A desktop computer case needs a bottom member that joins its end walls, board tray and disk bracket and carries 8 kg on four feet, in dry rooms; 60,000 a year. Measured from mid-width (x), the front wall's outer face (y) and the table (z), its underside is at z 6, the feet clip through 7 x 9 mm openings at x ±68, y 25 and 329.4, and the walls, 166.8 mm wide and ending at y 354.4, have 3.4 mm holes at y 7.5 and 346.9, both underneath (x ±40) and in their sides (z 15), while tray and bracket have them at x 65.6, y 45, 95, 122, 230 and 308. Each side cover has three hooks, 0.6 mm thick with their undersides at z 8.5, which enter at y 30 to 48, 162 to 180 and 297 to 315, slide 10 mm forward and grip a face at x ±84.

Four feet near the corners leave a wide sheet to carry the load between them, so shape has to give the stiffness. I use bare galvanised steel, 0.6 mm, bent into a shallow U with rails 15 mm high. Three beads, 190 mm long and 1.5 mm high, run along the middle.

The rails do two jobs. They lap the walls' sides, where 3.2 mm blind rivets pass through 3.4 mm holes, and they take the cover hooks in slots 20.5 mm long and 1.3 mm high. That length lets a hook enter and then slide its 10 mm. The slots start at z 8.4, above the bend, which ends at 7.2.

A progressive die, fed along the length, makes it. The section is the same from end to end, so two plain bends are enough. Zinc left bare keeps every lap conducting.

CAD program (CadQuery, mm):

```python
"""Floor."""

import cadquery as cq

SIDES = (-1, 1)
DEPTH = 355
STEP_Z = 405
FLOOR_Z = 6  # underside of the floor
T, BEND_R = 0.6, 0.6  # sheet and inner bend radius
RAIL_X, RAIL_H = 84, 15  # outer face and height of the rails behind the covers
WALL_X = RAIL_X - T
REAR_Y = DEPTH - T
RIVET_HOLE = 3.4
RIVET_IN = 7.5
RAIL_RIVETS_Z = (FLOOR_Z + 9, STEP_Z - 9)
END_RIVETS_Y = (RIVET_IN, REAR_Y - RIVET_IN)
FLOOR_RIVETS = [(s * 40, y) for s in SIDES for y in END_RIVETS_Y]
FEET = [(s * 68, y) for s in SIDES for y in (25, REAR_Y - 25)]
FOOT_HOLE = (9, 7)
FLOOR_BEAD, FLOOR_BEADS, BEAD_H = (190, 12, 4), [(x, REAR_Y / 2) for x in (-32, 0, 32)], 1.5
TRAY_X = 72.6
FOOTING_X, TRAY_FLOOR_Y, DISK_RIVETS_Y = TRAY_X - 7, (122, 230, 308), (45, 95)
COVER_Z = 206.5
COVER_H = 396
HOOKS = (28, 160, 295)
HOOK_NECK = 10
COVER_SLIDE = 10


def trough(half_width, z, r):
    """Block over the full depth with rounded lower long edges."""
    return (
        cq.Workplane("XY", origin=(0, 0, z))
        .box(2 * half_width, REAR_Y, RAIL_H, centered=(True, False, False))
        .edges("|Y and <Z")
        .fillet(r)
    )


# Sheet with a bent-up rail on each side, with round free corners
floor = (
    trough(RAIL_X, FLOOR_Z, BEND_R + T)
    .cut(trough(WALL_X, FLOOR_Z + T, BEND_R))
    .edges("|X and >Z")
    .fillet(1.5)
)

# Rivet holes and the slots for the cover hooks, in both rails
hook = COVER_Z - COVER_H / 2
slot_y = (-0.5, HOOK_NECK + COVER_SLIDE)
slot_z = (hook - 0.1, hook + T + 0.6)
rail_rivets = (
    cq.Workplane("YZ")
    .pushPoints([(y, RAIL_RIVETS_Z[0]) for y in END_RIVETS_Y])
    .circle(RIVET_HOLE / 2)
    .extrude(RAIL_X + 1, both=True)
)
hook_slots = (
    cq.Workplane("YZ")
    .pushPoints([(y + sum(slot_y) / 2, sum(slot_z) / 2) for y in HOOKS])
    .rect(slot_y[1] - slot_y[0], slot_z[1] - slot_z[0])
    .extrude(RAIL_X + 1, both=True)
)
floor = floor.cut(rail_rivets).cut(hook_slots)

# Rivet holes and foot holes in the floor
floor_rivets = (
    cq.Workplane("XY")
    .pushPoints(FLOOR_RIVETS + [(FOOTING_X, y) for y in TRAY_FLOOR_Y + DISK_RIVETS_Y])
    .circle(RIVET_HOLE / 2)
    .extrude(FLOOR_Z + RAIL_H)
)
foot_holes = (
    cq.Workplane("XY")
    .pushPoints(FEET)
    .rect(FOOT_HOLE[1], FOOT_HOLE[0])
    .extrude(FLOOR_Z + RAIL_H)
    .edges("|Z")
    .fillet(0.5)
)
floor = floor.cut(floor_rivets).cut(foot_holes)

# Stiffening beads that rise from the floor, with walls at 45 degrees
bead_foot = (
    cq.Sketch()
    .push(FLOOR_BEADS)
    .rect(FLOOR_BEAD[1] + 2 * BEAD_H, FLOOR_BEAD[0] + 2 * BEAD_H)
    .reset()
    .vertices()
    .fillet(FLOOR_BEAD[2] + BEAD_H)
)
beads = (
    cq.Workplane("XY", origin=(0, 0, FLOOR_Z + T))
    .placeSketch(bead_foot)
    .extrude(BEAD_H, taper=45)
)
floor = floor.union(beads).cut(beads.translate((0, 0, -T)))

result = floor
```
